Each front ear of a rack server has a well for the screw that holds the server to the rack. A flap should hide the screw, and open for a screwdriver.

From the ear's front face and bottom edge, on the well's centre line (mm):
- Well: 18.4 wide, from 2.1 to 41 up, open at the front. Below it the ear is cut back, 5 high and 15 deep, for a fingertip.
- Hinge: a 3 mm steel pin across the well, 4 behind the face and 36 up. A 3 mm wave washer beside the flap, in about 0.7 of width, holds it shut or open by friction.
- Two stops, 7.5 up at the well's sides, 3.2 behind the face; each stands 1 in from its side.
- Screw: 21.6 up; its 11 mm head starts 16 behind the face.
- It should swing past level and stay there, and may stand 2 proud.
- Flame-retardant; 8,000 a year, for left and right alike.

The same flap serves both ears, so its shape is the same from end to end and the washer alone takes up the side play. It is 17.55 mm wide, which leaves 0.1 mm on one side and 0.75 mm for the washer on the other.

The plate is 3.2 mm thick, so it lands on the two stops with its face flush. At the top it runs into an 8 mm round knuckle about the pin, with a 3.2 mm bore. The knuckle's radius equals the pin's depth behind the face, so face and knuckle meet without a step.

Opening, the face turns until it lies on the well's upper front corner, 5 mm above the pin: 2 x atan(5 / 4) = 103 degrees, well clear of the screwdriver. At the foot, a lip 0.8 mm proud and 3 mm high gives the fingertip a hold.

It is moulded in flame-retardant PC-ABS, with a slide for the bore.

The model, in FreeCAD:

```python
"""Ear flap. The ear's front face is at y = -20 and its bottom edge at z = 0; x = 0 is the well's centre line."""

import math

import FreeCAD as App
import Part
from FreeCAD import Vector

DRAFT = 0.6
EAR_W = 22
EAR_Y = (-20, 8)
FLAP_TOP, FLAP_PIN, FLAP_R, FLAP_T, FLAP_PIN_D = 41, (-16, 36), 4, 3.2, 3
FLAP_X = (-9.1, 8.45)  # a wave washer beside it keeps it shut or open

(y, z), front = FLAP_PIN, EAR_Y[0]
back = front + FLAP_T
slope = math.tan(math.radians(DRAFT))

# Side profile: a plate with a lip at its foot and a round eye for the pin
eye_start = Vector(-EAR_W, back, z - math.sqrt(FLAP_R**2 - (back - y) ** 2))
eye_end = Vector(-EAR_W, y - FLAP_R, z)
eye = Part.Arc(eye_start, Vector(-EAR_W, y + FLAP_R, z), eye_end).toShape()
plate = Part.makePolygon([
    eye_end,
    Vector(-EAR_W, front, 3.3),
    Vector(-EAR_W, front - 0.8, 3.3),
    Vector(-EAR_W, front - 0.8, 0.3 + (y - front + 0.8) * slope),
    Vector(-EAR_W, back, 0.3 + (y - back) * slope),
    eye_start,
])
profile = Part.Face(Part.Wire([eye] + plate.Edges)).extrude(Vector(2 * EAR_W, 0, 0))
pin_hole = Part.makeCylinder(
    (FLAP_PIN_D + 0.2) / 2, 2 * EAR_W, Vector(-EAR_W, y, z), Vector(1, 0, 0)
)
profile = profile.cut(pin_hole)

# The sides narrow to the front and back from the pin's plane, as the foot does
reach = y - front + 1
inset = reach * slope
outline = Part.makePolygon([
    Vector(FLAP_X[0], y, 0),
    Vector(FLAP_X[0] + inset, y - reach, 0),
    Vector(FLAP_X[1] - inset, y - reach, 0),
    Vector(FLAP_X[1], y, 0),
    Vector(FLAP_X[1] - inset, y + reach, 0),
    Vector(FLAP_X[0] + inset, y + reach, 0),
    Vector(FLAP_X[0], y, 0),
])
flap = Part.Face(outline).extrude(Vector(0, 0, FLAP_TOP)).common(profile)

result = flap
Part.show(result)
```
